Wearers' shanks differ, so the exoskeleton's lower leg has to be set over 80 mm in steps of 10. Design the inner member of that adjustment.

Heights start at the shoulder of the ankle piece below. From it rises a steel plug, 17.45 across and 32 long, with a 2 mm root radius and a 5.2 cross hole from side to side at 12.

Above, an aluminium tube with a 22 mm bore slides over your part. Its lower end stands anywhere from 40 to 120. A screw M5 enters from the front, 14 above that end, and fixes the setting. At the longest setting 60 mm must stay inside. Another part's screw ends flush with the tube's bore 145 mm above its lower end, so stay below 142.

The foot bends the joint with up to 131 N m, forward or back. Two go into each machine, and we build 30 machines a year.

The length follows from both end settings. At the longest, the part must reach 120 + 60 = 180 mm; at the shortest, it may reach 40 + 142 = 182. It ends at 180.

It is a 42CrMo4 tube, sawn, turned and ground to 21.8 mm outside, which leaves 0.2 mm to slide in the outer tube. The bore is 17 mm. Nine 5.2 mm holes in the front wall, from 54 to 134 in steps of 10, take the index screw. They weaken the side that bends most: across a hole the section modulus is about 500 mm³, so 131 N m gives some 260 MPa, and the hole's edge more than doubles it. 7075 aluminium would yield there, so the tube is steel.

The lower end is bored to 17.5 mm for 34 mm to take the plug, and a cross hole at 12 takes its bolt. The mouth opens to 20.5 mm, so the tube clears all but the foot of the plug's root radius, and stands there about 0.1 mm above the shoulder.

CAD program (build123d, mm):

```python
"""Shank slider."""

from build123d import *

SHANK = 450
INNER_D = 22
INNER_BORE = 17
SLIDE_PLAY = 0.2
PIN_HOLE = 5.2
SHANK_TUBE_END = 272
SHANK_INNER_L = 180
INDEX_PITCH = 10
SHANK_STEPS = range(-5, 4)
COLLAR_H = 28
BAR_TOP = 88
PLUG_D = 17.5
PLUG_L = 32
PLUG_BOLT = 12
PLUG_ROOT = 2
PLUG_MOUTH, PLUG_LIFT = 1.5, 0.1  # the inner tube's mouth clears the root's blend, and its end stands on the blend's foot
UP = (Align.CENTER, Align.CENTER, Align.MIN)
X = Vector(1, 0, 0)
Y = Vector(0, 1, 0)


def holes(points, way, d, deep):
    with Locations(*[Plane(p, z_dir=way) for p in points]):
        Cylinder(d / 2, deep, align=UP, mode=Mode.SUBTRACT)


def turned(profile, mode=Mode.ADD):
    """Revolves a closed list of (diameter, z) about z."""
    revolve(Face(Wire.make_polygon([(d / 2, 0, z) for d, z in profile])), Axis.Z, mode=mode)


def sleeve(d, bore, low, high, mode=Mode.ADD):
    turned([(bore, low), (d, low), (d, high), (bore, high)], mode)


SHANK_INDEX = [SHANK - BAR_TOP - SHANK_TUBE_END + COLLAR_H / 2 + k * INDEX_PITCH for k in SHANK_STEPS]
PLUG_SEAT = [(PLUG_D + 2 * PLUG_MOUTH, PLUG_LIFT), (PLUG_D, PLUG_ROOT), (PLUG_D, PLUG_L + 2)]

with BuildPart() as tube:
    sleeve(INNER_D - SLIDE_PLAY, INNER_BORE, PLUG_LIFT, SHANK_INNER_L)
    turned([(0, PLUG_LIFT), *PLUG_SEAT, (0, PLUG_SEAT[-1][1])], Mode.SUBTRACT)
    holes([(0, 0, z) for z in SHANK_INDEX], -Y, PIN_HOLE, INNER_D)
    holes([(-INNER_D / 2, 0, PLUG_BOLT)], X, PIN_HOLE, INNER_D)

result = tube.part
```
